- Closes the removable lid of a waste-water tank in a robot's cleaning dock. An air pump holds the tank at up to 10 kPa below the room, and that draws the dirty water in.
- The tank's flat rim is 130 × 230 mm outside with 18 mm corners, and 120.8 × 220.8 inside.
- The lid's flat underside is held 1.4 mm above the rim. A lip on it hangs into the tank, 120.4 × 220.4 outside.
- Latches grip round the rim's outer edge, so nothing may stand out there.
- Dirty water with detergent; the owner opens and rinses the lid often.
- One a set, 30,000 a year.

The gap is 1.4 mm all round. Soft closed-cell EPDM foam 2 mm thick is squeezed by 30% there, enough to take up a slightly warped rim without needing strong latches. It stands detergent; open-cell foam would let air through and soak up the dirty water.

The ring is 4 mm wide, 129.6 × 229.6 outside and 121.6 × 221.6 inside. It stays 0.2 mm within the rim's outer edge, where the latches pass, and 0.6 mm clear of the lid's lip, so it isn't pinched when the lid goes on. Glued to the lid, it comes off with it for rinsing.

Vacuum helps. At 10 kPa the lid is drawn down with about 0.01 × 121 × 221 = 267 N, which presses the foam harder just when it must seal.

It is flat and of one thickness, so it is cut on a steel-rule die.

The part in CadQuery (millimetres):

```python
"""Tank seal."""

import cadquery as cq

VAT_SIZE = (122, 222)
VAT_CORNER = 14
VAT_FLANGE = 4
LID_SEAL_T = 2


def vat_outline(inset=0.0):
    return (
        cq.Sketch()
        .rect(VAT_SIZE[0] - 2 * inset, VAT_SIZE[1] - 2 * inset)
        .vertices()
        .fillet(VAT_CORNER - inset)
        .reset()
    )


shape = lambda grow: vat_outline(0.2 - grow)
width = VAT_FLANGE
thickness = LID_SEAL_T

opening = cq.Workplane("XY").placeSketch(shape(0)).extrude(thickness)
seal = cq.Workplane("XY").placeSketch(shape(width)).extrude(thickness).cut(opening)

result = seal
```
